Close the underside of a small servo that sits in a 37 x 16.5 mm bay in a dusty model car. Take z from the servo's underside and x from its middle, toward the lead.

The shell above ends at z 4.3, where it measures 36.74 x 16.24 with a 1.3 wall. Inside its rim is a rebate 0.7 wide and 0.8 deep. It is interrupted at the corners by solid posts, which reach 1.7 inward from the screws' axes and also end at z 4.3. The motor's back face is at z 2.0, x -6.75, with a 3.6 dia. bearing boss down to z 1.2; back the motor up in case its glue lets go. Two 0.8 mm wires pass at z 1.5, 4.2 mm either side of the motor's axis.

Four 1.6 x 22 screws on 33 x 12.6 clamp the whole case from below. Their heads are 3 dia. x 1.33 and must not stand proud; their points reach z 23.4. A soft lead outlet, 5.7 x 2.3, crosses the end wall at z 4.6 and is pinched to 1.9 high between the shells. We need 100,000 covers a year.

A shallow tray with every feature facing up or down suits a straight-pull mould, and 100,000 a year pays for one. It is 30% glass-filled nylon, with a 1 mm floor and 1.3 mm walls.

The screw points fix the head seats at z 1.4. Open corner recesses of that depth hide the 1.33 mm heads, and the tray's inside steps up over them to keep material under the clamp load. The holes are 1.8 mm.

A ring of 4 mm bore rises from the floor to z 1.8. It surrounds the bearing boss and stops 0.2 mm short of the motor's back, so it catches a loose motor without pushing on a sound one. Its outer radius of 2.9 mm clears the wires.

A lip 0.6 mm thick and 0.6 mm high enters the rebate, locating the cover and lengthening the path for dust. The outlet's notch is open at the rim, so the cover pinches the outlet as the screws draw it down.

CAD program (build123d, mm):

```python
"""Bottom cover."""

import math
from collections import namedtuple
from functools import cache
from build123d import *

LENGTH, WIDTH, CORNER = 36.5, 16, 1  # at the top seam
DRAFT = 0.5  # of the tall walls
COVER_SEAM, TOP_SEAM = 4.3, 18.2
SEAM_EDGE = 0.1  # the shells' edges are broken along both seams
WALL = 1.3
CLEAR = 0.1
EDGE = 0.25  # radius at the foot of the inside walls
OUTPUT_FROM_END = 9
DECK_UNDER = 17
FLOOR, FLOOR_EDGE = 1, 0.6
LIP, LIP_HIGH = 0.6, 0.6  # the cover's lap
SCREW_X, SCREW_Y = 33, 12.6
SCREW_HOLE = 1.8
POST_R = 1.7  # of the corner posts, and of the recesses under them
RECESS_DEEP = 1.4
Stage = namedtuple("Stage", "module pinion wheel centres shift backlash face toward")  # shift is the pinion's; toward is the way from pinion to wheel
STAGE_1 = Stage(0.25, 9, 47, 7.1, 0.4, 0.2, 0.9, 0)  # motor to first gear
STAGE_4 = Stage(0.5, 10, 25, 8.9, 0.35, 0.1, 4.5, 0)  # third gear to output
LEAD_IN = 0.3
OUTPUT_X = LENGTH / 2 - OUTPUT_FROM_END
CENTRE_X = OUTPUT_X - STAGE_4.centres
MOTOR_X = CENTRE_X - STAGE_1.centres
MOTOR_LONG = 15
MOTOR_Z = DECK_UNDER
MOTOR_BACK = MOTOR_Z - MOTOR_LONG
RIB = 0.9
BACK_RING_BORE = 4
OUTLET_Z = 4.6
OUTLET_WIDE = 5.7
OUTLET_HIGH = 2.3
OUTLET_SQUEEZE = 0.4  # the shells pinch the outlet shut on the wires, which relieves the solder joints
OUTLET_X = LENGTH / 2 + 0.15


def level(z):
    return Plane.XY.offset(z)


def lean(height, angle=DRAFT):
    return height * math.tan(math.radians(angle))


def drafted(sketch, height, angle=DRAFT):
    """A level sketch drawn up by height (down, if negative), its sides leaning in by angle."""
    base = Plane((0, 0, sketch.bounding_box().min.Z), z_dir=(0, 0, math.copysign(1, height)))
    with BuildPart(mode=Mode.PRIVATE) as prism:
        extrude(sketch, abs(height), dir=base.z_dir)
        draft(prism.faces().filter_by(Plane.XY, reverse=True), base, angle)
    return prism.part


def outline(z, inset=0.0, longer=0.0):
    """The case's section at height z. It is widest at the cover seam."""
    grow = lean(TOP_SEAM - COVER_SEAM) - lean(abs(z - COVER_SEAM)) - inset
    with BuildSketch(level(z), mode=Mode.PRIVATE) as section:
        RectangleRounded(LENGTH + 2 * (grow + longer), WIDTH + 2 * grow, max(CORNER + grow, 0.4))
    return section.sketch


def corners(z, reach):
    """The four corners of the case, out to reach from the screws."""
    with BuildSketch(level(z), mode=Mode.PRIVATE) as section:
        with GridLocations(SCREW_X + 6, SCREW_Y + 6, 2, 2):
            RectangleRounded(6 + 2 * reach, 6 + 2 * reach, reach)
    return section.sketch


def room(z, wall, reach=POST_R):
    """The inside of a shell at height z, between its walls and corner posts."""
    inside, posts = outline(z, wall).bounding_box().size, corners(0, reach)
    with BuildSketch(level(z), mode=Mode.PRIVATE) as section:
        Rectangle(inside.X, inside.Y)
        add(posts, mode=Mode.SUBTRACT)
        fillet([v for v in section.vertices() if abs(v.X) > inside.X / 2 - 0.01 or abs(v.Y) > inside.Y / 2 - 0.01], 0.3)
    return section.sketch


def screw_places(z):
    return [(x * SCREW_X / 2, y * SCREW_Y / 2, z) for x in (-1, 1) for y in (-1, 1)]


def turned(points, x=0.0, y=0.0):
    """The (radius, z) points turned about an upright axis."""
    with BuildPart(mode=Mode.PRIVATE) as body:
        with BuildSketch(Plane((x, y, 0), x_dir=(1, 0, 0), z_dir=(0, -1, 0))):
            Polygon(*points, align=None)
        revolve(axis=Axis((x, y, 0), (0, 0, 1)))
    return body.part


def bore(d, mouth, end, x=0.0, y=0.0, lead=LEAD_IN, angle=0.0):
    """An upright hole from its mouth to its end, where it is d across, with a lead-in."""
    wide = d / 2 + lean(abs(end - mouth) - lead, angle)
    return turned([(0, mouth), (wide + 0.6 * lead, mouth), (wide, mouth + math.copysign(lead, end - mouth)), (d / 2, end), (0, end)], x, y)


def outlet_notch(beyond=1.0):
    """The outlet's way through the end wall, running on beyond it."""
    with BuildPart(mode=Mode.PRIVATE) as notch:
        with BuildSketch(Plane.YZ.offset(OUTLET_X + beyond)):
            with Locations((0, OUTLET_Z)):
                RectangleRounded(OUTLET_WIDE, OUTLET_HIGH - OUTLET_SQUEEZE, 0.3)
        extrude(amount=-WALL - 1 - beyond)
    return notch.part


@cache
def make_bottom_cover():
    with BuildPart() as well:
        add(drafted(room(COVER_SEAM, WALL), FLOOR - COVER_SEAM))
        fillet(well.edges().group_by(Axis.Z)[0], EDGE)
        extrude(room(COVER_SEAM, WALL), LIP_HIGH)
        for pad in corners(FLOOR, POST_R + RIB).faces():  # over the screws' recesses
            add(drafted(pad, RECESS_DEEP + RIB - FLOOR, 5), mode=Mode.SUBTRACT)
    with BuildPart() as cover:
        add(drafted(outline(COVER_SEAM), -COVER_SEAM))
        fillet(cover.edges().group_by(Axis.Z)[0], FLOOR_EDGE)
        chamfer(cover.edges().group_by(Axis.Z)[-1], SEAM_EDGE)
        add(drafted(room(COVER_SEAM, WALL - LIP, POST_R + CLEAR), LIP_HIGH, 5))  # the lip
        add(well.part, mode=Mode.SUBTRACT)
        for recess in corners(RECESS_DEEP, POST_R).faces():
            add(drafted(recess, -RECESS_DEEP, -2), mode=Mode.SUBTRACT)
        add(outlet_notch(), mode=Mode.SUBTRACT)
        back, ring = MOTOR_BACK - 2 * CLEAR, BACK_RING_BORE / 2  # a ring backs the motor up
        add(turned([(ring - 0.05, FLOOR), (ring + RIB, FLOOR), (ring + RIB - 0.05, back), (ring + 0.2, back), (ring, back - LEAD_IN)], MOTOR_X))
        for x, y, z in screw_places(RECESS_DEEP):
            add(bore(SCREW_HOLE, z, COVER_SEAM, x, y, angle=DRAFT), mode=Mode.SUBTRACT)
    return cover.part


result = make_bottom_cover()
```
